Under a wafer grinder's chuck spindle hangs a ring-shaped motor can, whose lower end needs a cover that also carries what sits below it. With the spindle's axis as datum, x to the right and y to the rear, the can is Ø180 mm outside and Ø142 inside, with four M6 screws on Ø164, the first at 22.5°; an encoder ring of Ø64 is already on the shaft when the cover goes on, its read head takes two M3 screws at x = ±8, y = 40, a bracket with rotary union and drag chain, about 1.5 kg, hangs on M6 screws at x = 110, y = −10 and 40, and the motor's cables are tied to 25 mm square mounts at x = 112, y = 15 and 72. All this travels in a dry trough whose walls come within 140 mm at each side and, when the table overruns 7 mm into its buffer, 107 mm in front; 40 a year are built.

All of this fits on the two faces of a flat plate: 10 mm S235, laser-cut, drilled, tapped and zinc-plated.

The Ø66 bore slips over the Ø64 encoder ring with 1 mm all round, so the ring can be set on the shaft first. Toward the front, rear and left the plate reaches 92 mm from the axis, just past the can's 90 mm. That leaves 15 mm to the trough's front wall.

On the right an ear runs out to x = 130, still 10 mm from the side wall. It carries the bracket's two M6 threads below and gives the cable mounts a flat place beside the can.

The thickness serves the threads. They go right through, so bracket and read head are screwed on from below without nuts. Behind the read head nobody could hold one once the can is closed. Four 6.6 mm holes pass the can's screws.

The part in build123d (millimetres):

```python
"""Chuck motor plate. It shuts the stator's can, and carries the encoder's head and the union's bracket."""

import math
from build123d import *

UP = (0, 0, 1)
RIGHT = (1, 0, 0)
CUT = Mode.SUBTRACT


def pm(half, about=0):
    return about - half, about + half


def grid(xs, ys, zs):
    """Every point with one of these x, y and z; each is a number or several."""
    xs, ys, zs = (v if isinstance(v, (tuple, list)) else (v,) for v in (xs, ys, zs))
    return [(x, y, z) for x in xs for y in ys for z in zs]


def circle(d, count, z, start=0):
    turns = [math.radians(start + 360 * k / count) for k in range(count)]
    return [(d / 2 * math.cos(a), d / 2 * math.sin(a), z) for a in turns]


def level(points, z):
    return [(p[0], p[1], z) for p in points]


G14, G14_PITCH = 13.157, 1.337  # ISO 228 G1/4
PITCH = {3: 0.5, 4: 0.7, 5: 0.8, 6: 1, 8: 1.25, 10: 1.5, 12: 1.75, G14: G14_PITCH, 16: 2, 20: 2.5}
CLEAR = {3: 3.4, 4: 4.5, 5: 5.5, 6: 6.6, 8: 9, 10: 11, 12: 13.5, 16: 17.5}
MOTOR_PLATE_T = 10
MOTOR_PLATE_BORE = 66
MOTOR_PLATE_SCREWS = circle(164, 4, 0, 22.5)
UNION_BRACKET_SCREWS = grid(110, (-10, 40), 0)
ENCODER_SCREWS = grid(pm(8), 40, 14)


def facing(point, way, x=None):
    """A place with its z along way; on an upright wall its y points up."""
    return Location(Plane(point, x_dir=x or (RIGHT if way[2] else Vector(UP).cross(Vector(way))), z_dir=way))


def rounds(points, way, d, length, mode=Mode.ADD):
    with Locations(*[facing(p, way) for p in points]):
        Cylinder(d / 2, length, align=(Align.CENTER, Align.CENTER, Align.MIN), mode=mode)


def disc(d, z0, z1, mode=Mode.ADD):
    rounds([(0, 0, z0)], UP, d, z1 - z0, mode)


def slab(plane, corners, start, end, r=0, mode=Mode.ADD):
    """A polygon on a plane, drawn out along its normal from start to end."""
    with BuildPart() as body:
        with BuildSketch(plane.offset(start)) as outline:
            Polygon(*corners, align=None)
            if r:
                fillet(outline.vertices(), r)
        extrude(amount=end - start, dir=plane.z_dir)
    add(body.part, mode=mode)


def drill(points, way, d, depth):
    rounds(points, way, d, depth, CUT)


def tap(points, way, size, depth, through=False, core=drill):
    """Metric coarse and pipe threads; a blind one's core hole goes three pitches further."""
    drill(points, way, size, depth)
    if not through:
        core(points, way, size - PITCH[size], depth + 3 * PITCH[size])


with BuildPart() as plate:
    slab(Plane.XY, [(-40, -92), (40, -92), (102, -30), (130, -30), (130, 92), (-40, 92), (-92, 40), (-92, -40)], 0, MOTOR_PLATE_T, 12)
    disc(MOTOR_PLATE_BORE, 0, MOTOR_PLATE_T, CUT)
    drill(MOTOR_PLATE_SCREWS, UP, CLEAR[6], MOTOR_PLATE_T)
    tap(UNION_BRACKET_SCREWS, UP, 6, MOTOR_PLATE_T, through=True)
    tap(level(ENCODER_SCREWS, 0), UP, 3, MOTOR_PLATE_T, through=True)

result = plate.part
```
